A target aircraft's elevator has two equal halves on one 10 mm shaft, which turns them ±20° with 20 N m, or 40 N m at peak. Measured from the aircraft's centre line, each half lies between hinge ribs at 70 and 702 mm, whose bush flanges stand 1 mm proud. It must continue the tailplane's section, with a half-thickness of 8.9 mm at the hinge line and 1.5 mm at the trailing edge 110 mm behind it; the fixed skin ends 10.9 mm ahead of the hinge. At each end a reamed sleeve, 12 mm outside and 45 mm long, sits on the shaft, and a 4 mm cross pin goes through sleeve and shaft 30 mm from the rib; 40 halves are needed a year.

The section is the same from end to end, so the part is sawn from a 6063 extrusion, an alloy that fills thin walls well.

The nose is an 8.9 mm radius about the hinge, which keeps the gap to the skin constant over the whole travel. The skin ends 2 mm ahead of the nose, but its inner edges lie 8.1 mm above and below the hinge line, so the gap is at least √(10.9² + 8.1²) − 8.9 = 4.7 mm. A hollow behind the shaft saves weight and leaves walls of about 2.2 mm.

Over 629 mm an extruded bore isn't straight enough to fit a ground shaft. The bore is therefore loose at 11.2 mm. Both ends are opened to 12.1 mm, 46 mm deep, for the bonded sleeves, which line the surface up. The wall there is still 2.85 mm.

Cross holes of 4 mm take the pins, 28.7 mm from each end. If one pin took all 40 N m, each shear plane would see 40 / 0.01 = 4 kN. The length leaves 0.3 mm of play at each bush, and the trailing corners are rounded by 0.8 mm.

CAD program (CadQuery, mm):

```python
"""Elevator."""

import math
import cadquery as cq

EDGE_BREAK, LONG_BREAK = 0.3, 0.4  # the chamfer round the sawn ends; half the radius of the trailing corners
FOIL = [(0, 0), (0, 0.0042, 0.005), (0.09, 0.0235, 0.45), (0.45, 0.037, 4.2), (1, 0)]  # inside the skin, in chords
TAIL = {"skin": 1.5, "hinge": -110, "span": (70, 702)}
SHAFT = 10
BUSH_FLANGE = (18, 1)
END_PLAY = 0.3
CROSS_PIN = 4
PIN_INSET = 30
SHAFT_WAY = 11.2
SLEEVE_SEAT = (12.1, 46)


def break_ends(bar):
    """All round both sawn ends of a bar."""
    return bar.faces("<X or >X").edges().chamfer(EDGE_BREAK)


def flap_radius(skin, hinge):
    return -hinge * FOIL[3][1] / (1 - FOIL[3][0]) + skin


def flap(skin, hinge, span):
    """An extruded control surface round its hinge line."""
    radius, gap = flap_radius(skin, hinge), BUSH_FLANGE[1] + END_PLAY
    slope, void = (radius - skin) / -hinge, (SHAFT, -hinge - 28)
    start, end = span[0] + gap, span[1] - gap
    plane = cq.Plane.YZ((start, 0, 0))

    # where the flat sides leave the round nose
    angle = 2 * math.atan(slope)
    y, z = radius * math.sin(angle), radius * math.cos(angle)
    surface = (
        cq.Workplane(plane)
        .moveTo(y, z)
        .lineTo(-hinge, skin)
        .lineTo(-hinge, -skin)
        .lineTo(y, -z)
        .threePointArc((-radius, 0), (y, z))
        .close()
        .extrude(end - start)
        .edges("|X and >Y")
        .fillet(2 * LONG_BREAK)
    )
    surface = break_ends(surface)

    shaft_way = cq.Workplane(plane).circle(SHAFT_WAY / 2).extrude(end - start)
    corners = [(y, side * (radius - slope * y - 2.2)) for y, side in zip((*void, *void[::-1]), (1, 1, -1, -1))]
    hollow = cq.Workplane(plane).polyline(corners).close().extrude(end - start).edges("|X").fillet(0.8)
    surface = surface.cut(shaft_way).cut(hollow)

    for x, depth in ((start, SLEEVE_SEAT[1]), (end, -SLEEVE_SEAT[1])):
        surface = surface.cut(cq.Workplane("YZ", origin=(x, 0, 0)).circle(SLEEVE_SEAT[0] / 2).extrude(depth))

    pins = (
        cq.Workplane("XY")
        .pushPoints([(span[0] + PIN_INSET, 0), (span[1] - PIN_INSET, 0)])
        .circle(CROSS_PIN / 2)
        .extrude(2 * radius, both=True)
    )
    return surface.cut(pins)


result = flap(**TAIL)
```
